Drives the input of a small reducer in a robot's wrist. Datum: the end face of the reducer's input hub, z outward.
- The hub is Ø34 outside and stands 6 mm out of the reducer's housing, with six M3 threads on Ø27.5 and a 21 mm bore.
- Belt: HTD 5M, 9 mm wide, its middle at z = 11. The ratio is 1:1 to a flanged pulley of 30 teeth, 185 mm away.
- Up to 4,500 rpm, and 1.3 N m at peak, in both directions.
- A cover lies over the end at z = 23.
- It must run true, as the belt's tension would otherwise pulse with each turn.
- Dry, closed space.
- 400 a year.

Catalogue pulleys come with a shaft bore, and this one has to sit on a hub face. So I turn it from 6061 bar and mill the 30 standard grooves; the outside is 46.6 mm.

A rim 2.5 mm deep slips over the Ø34 hub and centres the pulley, so the screws only clamp. The peak belt pull is small: 1.3 N m / 0.0239 m = 54 N.

The belt needs grooves only from about z = 4.5 to the open end at 16.5, but the form cutter that mills them can't leave a square blind end at 4.5. So they run right through, out of the rim's edge at z = -2.5, and 4.1 mm of metal remains under them there. That covers the belt with 1 mm to spare outside and 9 mm inside. The other pulley's flanges guide the belt, so this one has none, and the belt slips on from the end.

The screw heads are sunk in 6 mm counterbores. With the hub's 21 mm bore these would almost break through, so the pulley's bore is 18 mm and leaves 1.75 mm.

The part in CadQuery (millimetres):

```python
"""J5 pulley."""

import math
import cadquery as cq


def sin(angle):
    return math.sin(math.radians(angle))


def cos(angle):
    return math.cos(math.radians(angle))


def polar(r, angle):
    return r * cos(angle), r * sin(angle)


CLEAR = 3.4
SINK = 6
FIT = 0.04  # play of a pilot on the diameter
LEAD_IN = 0.5  # chamfer of bores and spigots
MOTOR_PILOT_H = 3

# The hollow unit; heights count from the seat under its flange
WAVE_IN_Z, WAVE_IN_D, WAVE_IN_PCD = -31.5, 34, 27.5

BELT_PITCH = 5
BELT_LAND = 0.57
GROOVE_R, GROOVE_DEPTH, GROOVE_FLANK, GROOVE_TIP = 1.56, 2.16, 7, 0.48  # the HTD 5M pulley groove: radius of its floor, depth, angle of a flank, radius at the tip
PULLEY_FACE, PULLEY_HUB_L, PULLEY_RIM = 11, 7, 1
BELT_MID = PULLEY_HUB_L + PULLEY_RIM + PULLEY_FACE / 2  # from the hub's end of the other, flanged pulley
J5_TEETH = 30
OUT_PILOT = 2.5
FORE_Y = 66
FORK_Y = 42
PULLEY_Y = FORE_Y + MOTOR_PILOT_H + 1
J5_SEAT_Y = 1 - FORK_Y  # the seat under the reducer's flange
J5_PULLEY_BORE, J5_PULLEY_L = 18, PULLEY_Y + BELT_MID + PULLEY_FACE / 2 + J5_SEAT_Y + WAVE_IN_Z
J5_PULLEY_GRIP = 12  # what the screws clamp


def pulley_radius(teeth):
    return teeth * BELT_PITCH / (2 * math.pi) - BELT_LAND


def groove_side(teeth):
    """One side of a belt groove on the x axis: where its tip round leaves the rim, its middle, and where its flank begins and ends."""
    r, run, out = pulley_radius(teeth), cq.Vector(*polar(1, GROOVE_FLANK)), cq.Vector(*polar(1, 90 + GROOVE_FLANK))
    foot = cq.Vector(r - GROOVE_DEPTH + GROOVE_R, 0) + out * GROOVE_R
    aside = foot.dot(out) + GROOVE_TIP
    tip = out * aside + run * math.sqrt((r - GROOVE_TIP) ** 2 - aside**2)
    middle = tip + (tip.normalized() - out).normalized() * GROOVE_TIP
    return [(point.x, point.y) for point in (tip.normalized() * r, middle, tip - out * GROOVE_TIP, foot)]


def belt_grooves(teeth, z, face):
    r, (rim, middle, top, foot) = pulley_radius(teeth), groove_side(teeth)
    gap = (
        cq.Workplane("XY", origin=(0, 0, z))
        .moveTo(r + 1, -rim[1])
        .lineTo(r + 1, rim[1])
        .lineTo(*rim)
        .threePointArc(middle, top)
        .lineTo(*foot)
        .threePointArc((r - GROOVE_DEPTH, 0), (foot[0], -foot[1]))
        .lineTo(top[0], -top[1])
        .threePointArc((middle[0], -middle[1]), (rim[0], -rim[1]))
        .close()
        .extrude(face)
        .val()
    )
    return cq.Workplane("XY").polarArray(0, 0, 360, teeth).eachpoint(lambda loc: gap.moved(loc))


def driven_pulley_profile(teeth, length, bore_d):
    r, pilot, inner = pulley_radius(teeth), (WAVE_IN_D + FIT) / 2, bore_d / 2
    return [
        (inner, 0.3),
        (inner + 0.3, 0),
        (pilot, 0),
        (pilot, -OUT_PILOT + LEAD_IN),
        (pilot + LEAD_IN, -OUT_PILOT),
        (r - 0.5, -OUT_PILOT),
        (r, -OUT_PILOT + 0.5),
        (r, length - 0.3),
        (r - 0.3, length),
        (inner + 0.3, length),
        (inner, length - 0.3),
    ]


teeth = J5_TEETH
length = J5_PULLEY_L
bore_d = J5_PULLEY_BORE

pulley = (
    cq.Workplane("XZ")
    .polyline(driven_pulley_profile(teeth, length, bore_d))
    .close()
    .revolve(360, (0, 0, 0), (0, 1, 0))
    .cut(belt_grooves(teeth, -OUT_PILOT, length + OUT_PILOT))  # right through the rim, so that the cutter runs out
)

# The clearance holes of the screws, with counterbores for their heads
result = (
    pulley.faces(">Z")
    .workplane(origin=(0, 0, length))
    .polarArray(WAVE_IN_PCD / 2, 0, 360, 6)
    .cboreHole(CLEAR, SINK, length - J5_PULLEY_GRIP)
)
```
